When a robot lowers a roll into its travelling trough, a stop at each end sets the roll lengthwise. Design one stop. Lengths are from the roll's middle, heights from the mounting face.

- Rolls are 325 to 345 mm long and need 4 mm of play at each end, so the stop's face must be settable from 166.5 to 176.5 mm.
- A roll may come down up to 20 mm out of place and must be led in.
- Once seated, the lowest point of its rim is 17 to 24.5 mm high.
- The base is flat for 92 mm across the roll, and has two M8 threads, 40 mm apart across the roll, at 214.5 mm.
- A fork carriage passes over at 67 mm.
- A hard stop pushes the roll against the face with 2.6 kN.
- 120 a year, used indoors.

Two heights settle the profile. The upright face is 26 mm high, which still catches the largest rim by 1.5 mm. Above it a ramp runs back 22 mm while rising 36 mm, enough for the worst misplacement. The top at 62 mm stays 5 mm under the fork carriage.

With a 6 mm land behind the ramp the post is 28 mm thick. A foot 12 mm thick runs on to 68 mm and has two slots of 9 mm, which let the face move from 156.5 to 176.5 mm. The foot is long enough for a washer to bear fully at both ends of the slots.

Friction holds the setting: two screws at 13 kN each, × 0.15, give 3.9 kN against 2.6 kN. They go no tighter, because midway along a slot a 16 mm washer bears on only 65 mm²: 13 kN make 200 MPa there, and the aluminium yields at 240 MPa. The stop is milled from 6061-T6, whose strength is ample for a post this thick.

The model, in CadQuery:

```python
"""Roll guide. y runs from its upright face, away from the roll's middle; z runs up from the mounting face."""

import cadquery as cq


def both(spots):
    """The spots, left and right of the middle."""
    return [(side * a, b) for side in SIDES for a, b in spots]


SIDES = (-1, 1)
CLEARANCE = {3: 3.4, 4: 4.5, 5: 5.5, 6: 6.6, 8: 9, 10: 11, 12: 13.5, 16: 17.5}
GUIDE = (80, 68, 62)
GUIDE_HOLES = both([(20, 48)])
GUIDE_RAMP, GUIDE_POST, GUIDE_FOOT, GUIDE_SHIFT = (22, 36), 28, 12, 10  # the slots set them 313 to 353 apart


w, t, h = GUIDE
guide = (
    cq.Workplane("YZ")
    .polyline([(0, 0), (t, 0), (t, GUIDE_FOOT), (GUIDE_POST, GUIDE_FOOT), (GUIDE_POST, h), (GUIDE_RAMP[0], h), (0, h - GUIDE_RAMP[1])])
    .close()
    .extrude(w / 2, both=True)
)
slots = (
    cq.Workplane("XY")
    .pushPoints(GUIDE_HOLES)
    .slot2D(2 * GUIDE_SHIFT + CLEARANCE[8], CLEARANCE[8], 90)
    .extrude(GUIDE_FOOT)
)

result = guide.cut(slots)
```
